- The rod joins a microplate carrier to the slide that moves it 198 mm sideways, and carries the carrier's rear end.
- Positions run rearwards along the rod's axis, from the rear face of the carrier's front lug. That lug is 12 mm thick and must hold the rod endways.
- The carrier's rear lug has an 8.00 mm bore from 103 to 115 mm.
- The slide has an 8.00 mm bore from 133 to 155.5 mm. A guide block closes it behind.
- During setting, the rod must slide by hand in the slide's bore, 1.5 mm either way. A separate link then fixes that position.
- Worst load: a hand leans sideways with 100 N on the carrier, 7 mm in front of the datum.
- Salt buffer drips on it, and it is wiped with 70% ethanol.
- 500 a year.

The sideways lean decides the material. It acts 133 + 7 = 140 mm in front of the slide's bore, so the rod sees 14 N m there. At 7.95 mm diameter the section modulus is 49 mm3, which gives about 284 MPa. Annealed 304 yields at roughly 215 MPa and would stay bent. 17-4PH has ample reserve and still resists the buffer.

The rod is sawn from round bar and ground to 7.95 mm. The 0.05 mm of play in the 8 mm bores lets it slide by hand when the carrier is set.

At 150 mm long it stands 17 mm deep in the slide and leaves 5.5 mm free behind its end, more than the adjustment needs.

The front end has an M4 thread, 10 mm deep. A screw through the front lug pulls the rod's flat end against the lug, so the rod needs no shoulder or cross pin.

The model, in build123d:

```python
"""Carrier rod, modelled standing on its front end: z = 0 is the front lug's rear face, and UP here is rearwards in the washer."""

from typing import NamedTuple
from build123d import *

UP = (0, 0, 1)
RIGHT = (1, 0, 0)
BACK = (0, 1, 0)
CUT = Mode.SUBTRACT
COARSE = {2: 0.4, 2.5: 0.45, 3: 0.5, 4: 0.7, 5: 0.8}


class Holes(NamedTuple):
    """Like holes: their mouths, the way in, and whether they are drilled, flat-bottomed, reamed or tapped."""
    places: list
    way: tuple
    d: float
    depth: float
    kind: str = "drill"
    fine: float = 0
    sink: float = 0

    @property
    def pitch(self):
        return self.fine or COARSE[self.d]

    @property
    def pilot(self):
        """Diameter and depth of the drill that goes first."""
        if self.kind == "tap":
            return self.d - self.pitch, self.depth + 2 * self.pitch
        return (round(self.d - 0.2, 1), self.depth + 0.6) if self.kind == "ream" else (self.d, self.depth)


ROD_D = 8
ROD_L = 150


def seats(places, way, frame=Pos()):
    """Locations whose -z points the way that a drill or a screw goes in."""
    return [frame * Plane(p, x_dir=BACK if way[0] else RIGHT, z_dir=-Vector(way)).location for p in places]


def drill(*groups):
    for g in groups:
        with Locations(*seats(g.places, g.way)):
            for d, depth in {(g.d, g.depth), g.pilot}:
                Cylinder(d / 2, depth, align=(Align.CENTER, Align.CENTER, Align.MAX), mode=CUT)
            if g.sink:
                Cone(g.d / 2, g.sink / 2, (g.sink - g.d) / 2, align=(Align.CENTER, Align.CENTER, Align.MAX), mode=CUT)


ROD_PLAY, ROD_HOLES = 0.05, [Holes([(0, 0, 0)], UP, 4, 10, "tap")]

with BuildPart() as rod:
    Cylinder((ROD_D - ROD_PLAY) / 2, ROD_L, align=(Align.CENTER, Align.CENTER, Align.MIN))
    drill(*ROD_HOLES)

result = rod.part
```
